- Joins one end of a small drop-down door to its hinge pin. The same piece must serve the left and the right end.
- Datum: hinge axis, at the door's mid-width; y along the axis, x outward, door shut.
- Pin: 3 mm in diameter, loose in the frame's lugs, ending at y = 51. Only the two knuckles keep it from sliding out.
- Frame lug: its outer face is at y = 40.
- Door: a flat sheet with its inner face at x = 5, 78 mm to each side, and a 3.4 mm screw hole at y = 62, level with the axis.
- Room: the frame's face is at x = -7.5, and a rim passes 9 mm above the axis. The door swings through 86°.
- Load: if the door is held shut, the drawer behind it pushes with up to 28 N, or 14 N a knuckle.
- Wiped with water or 70% ethanol.
- 1600 a year.

The knuckle is a milled 6061 block, 10 × 8 mm and 27.7 mm long, anodised black. One flat side lies on the door.

The pin's bore is 3.1 mm and blind, 11 mm deep. With a knuckle at each end the pin is shut in, with 0.3 mm left beyond each tip, and needs no clip or head. The block starts 0.3 mm from the frame's lug, so the pair also locates the door sideways.

One M3 thread crosses the block at y = 62. It starts 9.2 mm beyond the end of the bore, so the screw cannot touch the pin. The pin in turn keeps the block from twisting about its single screw.

The block's corners swing at √(5² + 4²) = 6.4 mm from the axis and clear the frame by 1.1 mm. The load is small: 14 N / (3 × 10.7 mm) = 0.4 MPa in the bore.

Bore and thread lie at mid-height, so the block can be turned over for the other end.

CAD program (build123d, mm):

```python
"""Door knuckle."""

from math import radians, tan
from build123d import *

MID_Y = 126  # door's mid-width, in the whole instrument's coordinates
DOOR_X = 424.5
HINGE = (419.5, MID_Y, 73)
DOOR_SCREW_Y = 62
KNUCKLE_Y = (40.3, 68)
LOW = (Align.CENTER, Align.CENTER, Align.MIN)
CUT = Mode.SUBTRACT


def block(xs, ys, zs, r=0, taper=0, mode=Mode.ADD):
    """A box from the first z to the second, with upright corners of radius r."""
    with BuildSketch(Plane.XY.offset(zs[0])) as plan:
        with Locations((sum(xs) / 2, sum(ys) / 2)):
            Rectangle(abs(xs[1] - xs[0]), abs(ys[1] - ys[0]))
        if r:
            fillet(plan.vertices(), r)
    extrude(plan.sketch, zs[1] - zs[0], taper=taper, mode=mode)


def span(size, middle=0):
    return middle - size / 2, middle + size / 2


def pegs(places, d, zs, plane=Plane.XY, draft=0, mode=Mode.ADD):
    """Round pegs along the plane's normal; with draft they widen from the first z to the second."""
    far = d / 2 + abs(zs[1] - zs[0]) * tan(radians(draft))
    radii = (d / 2, far) if zs[1] > zs[0] else (far, d / 2)
    with Locations(*[plane.location * Pos(x, y, min(zs)) for x, y in places]):
        if draft:
            Cone(*radii, abs(zs[1] - zs[0]), align=LOW, mode=mode)
        else:
            Cylinder(d / 2, abs(zs[1] - zs[0]), align=LOW, mode=mode)


def holes(places, d, zs, plane=Plane.XY, draft=0):
    pegs(places, d, zs, plane, draft, CUT)


AXIS = [(0, 0)]

x = DOOR_X - HINGE[0]
with BuildPart() as knuckle:
    block((-x, x), KNUCKLE_Y, span(8))
    holes(AXIS, 3.1, (-KNUCKLE_Y[0], -KNUCKLE_Y[0] - 11), Plane.XZ)
    holes([(DOOR_SCREW_Y, 0)], 3, (-x, x), Plane.YZ)

result = knuckle.part
```
